The last ring of a turbo pump's stator stack holds down the top pair of stator halves and keeps backing gas that creeps up behind the stack out of the high-vacuum inlet. Heights run from the lower face of those halves, whose rims are 184 to 193 across and 10.5 high: the ring below ends at 0, a rotor row 182 across spins from 12 to 22.5, and the casing, with a bore of 199, has a face at 24.6 that presses on an O-ring of 186 x 4. Only this O-ring may load the stack, so that the casing always seats on its base, and it must stay in place while the casing is lowered over it; 40 are needed a year.

The ring must pass the O-ring's load to the stator rims and to nothing else. Its shoulder presses on them at 10.5, while its skirt, 193.1 inside to centre them, stops 0.3 above the ring below. If the skirt touched, the rims would lie loose.

At the top a spigot 188 across carries the O-ring, which is stretched over it by 2 and so stays put while the casing comes down. The ledge beside it lies at 21.6. That leaves 3 under the casing's face and squeezes the 4 cord by a quarter. The spigot ends at 24, 0.6 short of that face, so metal never meets metal and the casing can seat.

The wall has no holes, since any would let gas from behind the stack into the inlet. The 184 bore clears the blade tips by 1, and the outside is 198.8, to slide into the casing. It is turned from 6061-T6 tube and left bare for the vacuum.

The part in CadQuery (millimetres):

```python
"""Top spacer. Its wall is closed. The stack ring is stretched over its spigot, and shuts the gap behind the stack off from the inlet."""

import cadquery as cq

CASING_BORE_R = 99.5
ROW_GAP = 1.5
RIM_R = 92
RIM_OUT_R = 96.5
ROWS = {"outlet": (10, 3.5, 4), "middle": (22, 6.5, 3), "inlet": (35, 10.5, 2)}  # blade angle, row height, stages
STAGE_H = {kind: 2 * (h + ROW_GAP) for kind, (_, h, _) in ROWS.items()}
STACK_GAP = 0.6
STACK_SPIGOT_R = 94
SKIRT_GAPS = {"outlet": 1.2, "middle": 0.3, "inlet": 0.3}
SEALS = {"Bottom cap seal": (36, 2), "Casing seal": (204, 4), "Stack ring": (186, 4), "Stage seal": (193, 1.5), "Damping ring": (31.5, 1.5), "Outlet seal": (46, 3), "Inlet seal": (158, 5.3),
         "Adapter seal": (124, 3), "Main bonnet seal": (150, 4), "Main disc seal": (120, 5), "KF25 seal": (28, 5), "KF40 seal": (42, 5),
         "Poppet seal": (22, 2), "Valve bonnet seal": (40, 1.5), "Stem seal": (7.6, 2), "Piston seal": (30.5, 3), "Piston bore seal": (4.5, 1), "Motor connector seal": (20, 2)}
GROOVES = {1: (1.3, 0.8), 1.5: (2, 1.15), 2: (2.7, 1.5), 3: (4, 2.3), 4: (5.4, 3)}
DOVETAILS = {"Main disc seal": (4.4, 3.9), "Poppet seal": (1.7, 1.55)}  # mouth and depth, for the rings that lift off their seats


def turn(*outline):
    """Revolves an outline of (radius, z) about the z axis."""
    return cq.Workplane("XZ").polyline(outline).close().revolve(360, (0, 0, 0), (0, 1, 0))


def groove(r0, r1, z0, z1):
    return turn((r0, z0), (r1, z0), (r1, z1), (r0, z1))


def gland(seal):
    """Inside radius, width and depth of an O-ring's groove."""
    bore, cord = SEALS[seal]
    return bore / 2, *(DOVETAILS.get(seal) or GROOVES[cord])


def spacer(kind):
    """Its skirt centres the stator halves and stops short, so that the stack's load clamps their rims."""
    h, top, outside, gap = ROWS[kind][1], STAGE_H[kind], CASING_BORE_R - 0.1, SKIRT_GAPS[kind]
    return turn((RIM_OUT_R + 0.05, gap), (outside, gap), (outside, top), (RIM_R, top), (RIM_R, h), (RIM_OUT_R + 0.05, h))


plain, top = spacer("inlet"), STAGE_H["inlet"]
ring = plain.cut(groove(STACK_SPIGOT_R, CASING_BORE_R, top + STACK_GAP - gland("Stack ring")[2], top))

result = ring
```
